- Job: holds one point of a drone's plastic canopy to its deck, so that the canopy can be unscrewed from the side.
- Datum: the line where the canopy's inner face meets the deck's top.
- Deck: 3 mm plate, with a tongue 44 mm wide under the lug. Two M4 x 10 screws come up through it, 7 mm inboard of the datum and 10 mm to each side.
- Canopy: a 2 mm skin that leans inboard by 8.4°. One M5 x 10 screw enters square to the skin, 16 mm above the deck.
- Load: about 40 N from the air at 14 m/s, and repeated removal.
- Wet with spray and wash water.
- Room inboard: 25 mm.
- Quantity: 400 a year.

Forty newtons is nothing for a metal block, so the screws set the size. The lug is sawn from 6061 bar, 13 mm wide at its foot, 32 mm long and 26 mm high. One face of the bar leans by the canopy's 8.4°, so the thin skin is drawn flat against it and not bent at the screw.

The M5 thread runs square to that face. At its height the block is still about 10.6 mm thick, more than the 8 mm of screw that passes the skin. The two M4 threads are 9 mm deep for 7 mm of screw. They end below the M5 hole, so no thread breaks into another.

Threads in solid metal stand repeated removal, which threads in plastic would not. The block is symmetrical end to end, so one piece serves all four places. It is tumbled to take off the saw's burrs, then anodised.

The part in build123d (millimetres):

```python
"""Canopy lug. Its leaning face stands on the origin."""

import math
from build123d import *

DOWN = (Align.CENTER, Align.CENTER, Align.MAX)
PITCH = {3: 0.5, 4: 0.7, 5: 0.8, 6: 1, 8: 1.25, 10: 1.5, 12: 1.75}


def sin(a):
    return math.sin(math.radians(a))


def cos(a):
    return math.cos(math.radians(a))


def tan(a):
    return math.tan(math.radians(a))


CANOPY_WALL = 2
CANOPY_GAP = 0.3
CANOPY = [  # height over the deck; distance of nose, corner, flank and side
    (-10, 619, 656, 593, 559, 120), (44, 604, 640, 584, 551, 120), (74, 530, 580, 550, 522, 118), (101, 450, 520, 510, 485, 115),
    (122, 390, 458, 460, 441, 110), (125, 385, 453, 455, 436, 108), (128, 381, 449, 451, 432, 106), (130, 376, 444, 446, 427, 104), (146, 295, 345, 356, 345, 90),
    (156, 228, 263, 273, 265, 75), (158, 222, 257, 267, 259, 73), (161, 217, 252, 262, 254, 71), (163, 210, 245, 255, 247, 69),
    (169, 135, 156, 162, 158, 45), (173, 55, 63, 66, 64, 18)]
CANOPY_SCREW_Z = 16
CANOPY_LUG = (13, 32, 26)
CANOPY_LUG_SCREWS = [(-7, -10), (-7, 10)]
SKIRT_LEAN = math.degrees(math.atan2(CANOPY[0][4] - CANOPY[1][4], CANOPY[1][0] - CANOPY[0][0]))


def facing(at, way):
    """A place whose z points that way."""
    return Plane(at, z_dir=way).location


def tap(d, depth):
    """A blind tapped hole at the current locations: the thread, and the tap drill's hole beyond it."""
    Cylinder(d / 2, depth, align=DOWN, mode=Mode.SUBTRACT)
    Cylinder(round(d - PITCH[d], 1) / 2, depth + 2.5 * PITCH[d], align=DOWN, mode=Mode.SUBTRACT)


def skirt_x(z):
    return CANOPY[0][4] - (z - CANOPY[0][0]) * tan(SKIRT_LEAN)


SKIRT_OUT = Vector(cos(SKIRT_LEAN), 0, sin(SKIRT_LEAN))
CANOPY_LUG_FOOT = Pos(skirt_x(-CANOPY_GAP) - (CANOPY_WALL + 0.05) / cos(SKIRT_LEAN), 0, -CANOPY_GAP)
CANOPY_LUG_HOLE = facing(Vector(skirt_x(CANOPY_SCREW_Z), 0, CANOPY_SCREW_Z) - SKIRT_OUT * (CANOPY_WALL + 0.05) - CANOPY_LUG_FOOT.position, SKIRT_OUT)

w, length, h = CANOPY_LUG
with BuildPart() as lug:
    with BuildSketch(Plane.XZ):
        Polygon((-w, 0), (0, 0), (-h * tan(SKIRT_LEAN), h), (-w, h), align=None)
    extrude(amount=length / 2, both=True)
    with Locations(CANOPY_LUG_HOLE):
        Cylinder(5 / 2, 2 * w, mode=Mode.SUBTRACT)
    with Locations(*[facing((x, y, 0), (0, 0, -1)) for x, y in CANOPY_LUG_SCREWS]):
        tap(4, 9)

result = lug.part
```
